Needed: a cover for the right side of a treadmill base, 30 a year. x is from the belt's middle, y from the tower's front face (minus is forward), z from the floor, in mm.

- Covers from beside the belt (edge at x 325) out to x 670 at most.
- Meets a front cover ending at y -1536, with its side at x 668 and lower edge at z 15, and a rear cover starting at y 31.
- A steel frame beam runs under the front cover: rear face at y -1535, z 80 to 150, out to x 653.
- Lies on the deck, top at z 146 out to x 410, with M5 screws at x 380, y -1340, -700 and -140.
- Lies on a steel seat, top at z 216, x 471 to 631.
- Above that seat it carries a pad on a board 160 x 1,320, centred at x 551, y -740. The board is screwed on from below before fitting. A person of 135 kg sits there.
- The tower's side is at x 410, from y 0 back and z 152 up.
- Indoor use, wiped down daily.

At 30 a year a shell more than 1.5 m long suits vacuum forming in ABS: one simple mould, and a surface that wipes clean. Forming asks for draft and soft edges, so the outer skirt leans in by 3° and the outward edges have a radius of 14 mm.

The section is a step. A low strip lies on the deck with its top at 150 mm, which passes under the tower. From x 413 it slopes up to a raised top at 220 mm, clear of the tower's side. The wall is 4 mm, so its underside meets the deck at 146 and the seat at 216. The sitter's weight goes straight through the wall into the steel and doesn't bend the shell.

At the foot of the slope the sheet can't follow a sharp crease, which would also hold dirt. So the foot has a radius of 5 mm on top and 9 mm underneath; the flat underside still reaches the deck's edge at x 410. The raised top slopes down in front too, and is still at 154 mm where the cover ends. With the foot of that slope inside the cover, a second crease would cross the rounded outer edge, where no even radius can be kept.

The board's three screw holes are countersunk underneath, so that the heads don't hold the cover off its seat. Both ends and the belt edge are trimmed after forming, with a 1 mm seam to the rear cover, 3 mm to the front cover and 15 mm to the belt. The front end, at y -1533, has a gap of 2 mm to the frame beam. With a 1 mm seam in front too it would have none, and a small error in trimming or welding would keep the cover from going down.

The model, in CadQuery:

```python
"""Side cover right."""

import math
import cadquery as cq

CLEARANCE = {3: 3.4, 3.5: 4, 4: 4.5, 5: 5.5, 6: 6.6, 8: 9, 10: 11, 12: 13.5}
BELT_OPEN = (340, -1410)
BASE_HALF, COVER_SEAM_Y, COVER_NOSE_Y = 668, 30, -1535
SKIRT_Z, STRIP_Z, BOLSTER_Z, COVER_WALL, DRAFT = 15, 150, 220, 4, 3
BOLSTER_X, BOLSTER_Y, BOLSTER_R = (413, 448), (-1538, -1456), 14  # the front slope's foot lies beyond the cover's end
NOSE_ROOM = 2  # from the cover's front end to the frame beam
FOOT_R, FOOT_END = 5, 440  # radius on top at the slope's foot, and the x up to which the strip is drawn with it
PAD_X = 551
PAD_Y = -740


def tan(angle):
    return math.tan(math.radians(angle))


def block(xs, ys, zs):
    return cq.Workplane("XY", origin=(xs[0], ys[0], zs[0])).box(span(xs), span(ys), span(zs), centered=False)


def span(pair):
    return pair[1] - pair[0]


def base_form(inset=0, low=SKIRT_Z):
    """The right side of the base, along the cover: a step at deck level and the raised bolster on it."""
    ys = (COVER_NOSE_Y - 200, COVER_SEAM_Y + 20)
    rise = BOLSTER_Z - STRIP_Z
    top = BOLSTER_Z - inset

    def side(z):
        return BASE_HALF - inset - (z - SKIRT_Z) * tan(DRAFT)

    def slope(foot, z):
        return foot[0] + ((z - STRIP_Z) * span(foot) + inset * math.hypot(rise, span(foot))) / rise

    front = (
        cq.Workplane("YZ")
        .polyline([(slope(BOLSTER_Y, low), low), (ys[1], low), (ys[1], top), (slope(BOLSTER_Y, top), top)])
        .close()
        .extrude(BASE_HALF + 20)
    )
    bolster = (
        cq.Workplane("XZ", origin=(0, ys[1], 0))
        .polyline([(slope(BOLSTER_X, low), low), (side(low), low), (side(top), top), (slope(BOLSTER_X, top), top)])
        .close()
        .extrude(span(ys))
        .intersect(front)
        .edges("not(<Z or >Y)")
        .fillet(BOLSTER_R - inset)
    )
    # farther out the step's edge would show beside the bolster's
    step = block((BELT_OPEN[0] - 40, BOLSTER_X[1] - inset), ys, (low, STRIP_Z - inset))
    return step.union(bolster)


SIDE_COVER_PLAN = ((BELT_OPEN[0], BASE_HALF + 20), (COVER_NOSE_Y + NOSE_ROOM, COVER_SEAM_Y))

outside = base_form()
inside = base_form(COVER_WALL, 0)

# rounded at the slope's foot before the front end is trimmed
strip = outside.intersect(
    block((BELT_OPEN[0], FOOT_END), (COVER_NOSE_Y - 40, COVER_SEAM_Y), (0, BOLSTER_Z + 1))
).cut(inside)
for z, radius in ((STRIP_Z, FOOT_R), (STRIP_Z - COVER_WALL, FOOT_R + COVER_WALL)):
    strip = (
        strip.edges()
        .filter(lambda e: abs(e.Center().z - z) < 0.01 and BOLSTER_X[0] - 1 < e.Center().x < FOOT_END - 1)
        .fillet(radius)
    )
strip = strip.intersect(block(*SIDE_COVER_PLAN, (0, BOLSTER_Z + 1)))

cover = (
    outside.intersect(block((FOOT_END, BASE_HALF + 20), SIDE_COVER_PLAN[1], (0, BOLSTER_Z + 1)))
    .cut(inside)
    .union(strip)
)

# Clearance holes for the strip's button head screws
cover = (
    cover.copyWorkplane(cq.Workplane("XY", origin=(0, 0, STRIP_Z)))
    .pushPoints([(380, -1340), (380, -700), (380, -140)])
    .hole(CLEARANCE[5], COVER_WALL + 0.5)
)

# Countersunk holes for the pad's wood screws, from below
pad_plane = cq.Plane(origin=(PAD_X, PAD_Y, BOLSTER_Z - COVER_WALL), xDir=(1, 0, 0), normal=(0, 0, -1))
cover = (
    cover.copyWorkplane(cq.Workplane(pad_plane))
    .pushPoints([(0, -550), (0, 0), (0, 550)])
    .cskHole(CLEARANCE[4], 2 * 4, 90, COVER_WALL + 0.5)
)

result = cover
```
